When something touches our machine's bumper, a rocker turns on its pin and this cam has to open a switch. It sits on the rocker's tube, 20 mm across; take the tube's axis as datum.

The switch's roller is 10 across and its plunger points at the axis. At rest the roller's middle is 56 from it. The plunger opens the contacts after 2 mm, has 5 mm of travel and pushes back with 10 N. I want the contacts open after about 2° of swing either way, and the plunger never driven to its end. The rocker must centre itself at rest.

The cam also ends the swing at 10° each way, against the head of a fixed M10 screw, 16 across, standing 33 from the axis on the line to the switch. That takes the blow when the bumper is hit hard. Damp floors. We need 600 a year.

Everything here is a flat outline, so it is laser-cut from 5 mm S235, welded to the tube and zinc-plated with it.

The roller lies in a 90° notch. On a 45° flank, 2 mm of sideways movement lifts it 2 mm, and at 56 mm radius that is 2.0°, as asked. The same flanks let the switch's own spring bring the rocker back to the middle from up to about 6° each way. Further out the roller stands on the round rim and gives no turn; from there the bumper's band, which is spring steel and clamped to the rocker, has to bring it back to the notch.

Past the notch the rim is a circle of 55 radius about the pin. It holds the roller's middle at 60, so the plunger is in by 4 of its 5 mm however far the rocker swings. The cam is 44 wide, which keeps the rim under the roller well beyond 10°.

A curved window 17 wide surrounds the screw's head and stops on it at 10° each way. About 8 mm of steel remains between window and notch, and as much at each side.

The part in CadQuery (millimetres):

```python
"""Notch cam. About the rocker's pin; its root lies on the tube."""

import math
import cadquery as cq

CAP_HEAD = {4: (7, 4, 3), 5: (8.5, 5, 4), 6: (10, 6, 5), 8: (13, 8, 6), 10: (16, 10, 8), 12: (18, 12, 10)}
SWITCH_ROLLER = 10
ROCKER_SWING = 10
ROCKER_TUBE = 20
NOTCH_R = 55
NOTCH_W = 44
NOTCH_T = 5
NOTCH_LIFT = 4
NOTCH_STOP_R, NOTCH_STOP = 33, 10  # the head of a screw ends the swing, in a window of the cam


def polar(radius, angle, about=(0, 0)):
    return about[0] + radius * math.cos(math.radians(angle)), about[1] + radius * math.sin(math.radians(angle))


def mirrored(half):
    return [*half, *((x, -y) for x, y in half[::-1])]


def arc_slot(radius, half, wide):
    """About the origin, half degrees to each side of x."""
    inner, outer = radius - wide / 2, radius + wide / 2
    return (
        cq.Workplane("XY")
        .moveTo(*polar(inner, -half))
        .threePointArc((inner, 0), polar(inner, half))
        .threePointArc(polar(wide / 2, half + 90, polar(radius, half)), polar(outer, half))
        .threePointArc((outer, 0), polar(outer, -half))
        .threePointArc(polar(wide / 2, -half - 90, polar(radius, -half)), polar(inner, -half))
        .close()
    )


NOTCH_ROLLER = NOTCH_R + SWITCH_ROLLER / 2 - NOTCH_LIFT

apex, head = NOTCH_ROLLER - SWITCH_ROLLER / math.sqrt(2), CAP_HEAD[NOTCH_STOP][0]

notch = (
    cq.Workplane("XY")
    .polyline([(apex + 10, -10), (apex, 0), (apex + 10, 10)])
    .close()
    .extrude(NOTCH_T / 2, both=True)
    .edges("|Z")
    .edges("<X")
    .fillet(2)
)
window = arc_slot(NOTCH_STOP_R, ROCKER_SWING - math.degrees(0.5 / NOTCH_STOP_R), head + 1).extrude(NOTCH_T / 2, both=True)

cam = (
    cq.Workplane("XY")
    .polyline(mirrored([(ROCKER_TUBE / 4, 0.4 * ROCKER_TUBE), (NOTCH_STOP_R - 10, NOTCH_W / 2), (NOTCH_R, NOTCH_W / 2)]))
    .close()
    .extrude(NOTCH_T / 2, both=True)
    .edges("|Z")
    .edges(">>X[1]")
    .fillet(10)
    .intersect(cq.Workplane("XY").circle(NOTCH_R).extrude(NOTCH_T / 2, both=True))
    .cut(cq.Workplane("XY").circle(ROCKER_TUBE / 2).extrude(NOTCH_T / 2, both=True))
    .cut(notch)
    .cut(window)
)

result = cam
```
